Where two rows of plastic table plates butt on our router, both edges need something to screw to. Design the cross member that lies under that joint.

Take the joint line and the bed's mid-plane as datum. The member fits between two side beams whose inner faces are 1,940 mm apart, with its top level with theirs. M6 screws come down in two rows, 15 mm either side of the joint, at 0, ±355, ±385 and ±710 mm from the mid-plane. At the rear joint a sheet cover uses three of the same positions. Short 40 mm square bearers are welded to its sides at ±320 mm, tops flush.

Count on 600 N at mid-span from work and cutter. A clamp can also pull up with 2.4 kN through one bearer. The table is skimmed flat in place, so sag under load matters. Quantity: 180 a year.

The two screw rows set the width. An M6 rivet nut needs a 9 mm hole, so the holes reach 19.5 mm from the centre line. A 40 mm tube has no flat left there; a 60 mm one is flat to 24 mm.

Depth sets the sag. In 60 × 100 × 3 mm tube standing on edge, I is about 1.2 × 10⁶ mm⁴. With 600 N in the middle of 1,940 mm, FL³/48EI gives 0.36 mm with free ends and a quarter of that, 0.09 mm, with fixed ones. Welded ends fall between, so the real sag should be measured. A clamp's 2.4 kN at one bearer gives about 50 MPa, but up to 1.2 mm of lift with free ends, which must be measured too.

The member is S235, sawn to 1,940 mm and drilled in a jig: fourteen 9 mm holes, seven to a row, in the top wall only. The pattern is symmetrical, so either end can go left, and the same piece serves the rear joint.

The part in build123d (millimetres):

```python
"""Joint member. x runs along it from the bed's mid-plane, y across it from the joint line; z = 0 is at half its height, so its top is at z = 50."""

from build123d import *

def spaced(pitch, count, middle=0):
    return [middle + pitch * (k - (count - 1) / 2) for k in range(count)]


def grid(xs, ys):
    return [(x, y) for x in xs for y in ys]


BED_HALF = 1090
MAIN_TUBE = (120, 180, 4)
CROSS_TUBE = (60, 100, 3)
RIVET_NUT = {5: (7, 15), 6: (9, 16), 10: (13, 21)}
CROSS_L = 2 * (BED_HALF - MAIN_TUBE[0])
PLATE_L = 1100
MIDDLE_W = 740
OUTER_W = 680
OUTER_X = (MIDDLE_W + OUTER_W) / 2
TABLE_L = 3 * PLATE_L
ZONE_YS = spaced(PLATE_L, 3, TABLE_L / 2)
CELL = 40
MIDDLE_CELLS = 17
OUTER_CELLS = 15
MIDDLE_SLOTS, OUTER_SLOTS = spaced(CELL * (MIDDLE_CELLS - 1), 2), [CELL * (OUTER_CELLS - 1) / 2]
STRIP_HOLES = spaced(76, 10)
CROSS_YS, SCREW_EDGE = spaced(380, 2), 15  # two more cross members under each plate, from its middle; screws, from a plate's edge
GUARD_L, GUARD_SCREW_X, GUARD_HOLES = 1120, 1060, spaced(530, 3)
GUARD_YS = spaced(GUARD_L, 3, 1.5 * GUARD_L)  # sheet guards on the side beams; their screws miss this member


def plate_screws(width):
    sides = spaced(width - 2 * SCREW_EDGE, 2)
    return grid(sides + [0], spaced(PLATE_L - 2 * SCREW_EDGE, 2)) + grid(sides, CROSS_YS)


ZONES = grid((-OUTER_X, 0, OUTER_X), ZONE_YS)
STRIPS = grid([*MIDDLE_SLOTS, *spaced(2 * (OUTER_X + OUTER_SLOTS[0]), 2)], ZONE_YS)
TABLE_SCREWS = [(x + u, y + v) for x, y in ZONES for u, v in plate_screws(OUTER_W if x else MIDDLE_W)]
STRIP_SCREWS = [(x, y + v) for x, y in STRIPS for v in STRIP_HOLES]
GUARD_SCREWS = grid(spaced(2 * GUARD_SCREW_X, 2), [y + v for y, v in grid(GUARD_YS, GUARD_HOLES)])
HIGH = (Align.CENTER, Align.CENTER, Align.MAX)


def holes(points, z, d, depth):
    """Holes down from the height z."""
    with Locations(*[(x, y, z) for x, y in points]):
        Cylinder(d / 2, depth, align=HIGH, mode=Mode.SUBTRACT)


def tube_section(plane, size, radius=None):
    width, height, wall = size
    radius = radius or 2 * wall
    with BuildSketch(plane) as section:
        RectangleRounded(width, height, radius)
        RectangleRounded(width - 2 * wall, height - 2 * wall, radius - wall, mode=Mode.SUBTRACT)
    return section.sketch


def lying_tube(size, length):
    with BuildPart() as tube:
        extrude(tube_section(Plane.YZ, size), amount=length / 2, both=True)
    return tube.part


def on_tube(screws, size, length, place):
    """Those of the screws that fall on a tube, in its own coordinates."""
    own = [Plane(place).to_local_coords(Vector(point)) for point in screws]
    return [(p.X, p.Y) for p in own if abs(p.X) < length / 2 and abs(p.Y) < size[0] / 2]


size = CROSS_TUBE
length = CROSS_L
x = 0
y = PLATE_L
turn = 0

with BuildPart() as tube:
    add(lying_tube(size, length))
    for d, screws in ((6, TABLE_SCREWS), (5, STRIP_SCREWS + GUARD_SCREWS)):
        own = on_tube(screws, size, length, Pos(x, y) * Rot(0, 0, turn))
        if own:
            holes(own, size[1] / 2, RIVET_NUT[d][0], size[2])

result = tube.part
```
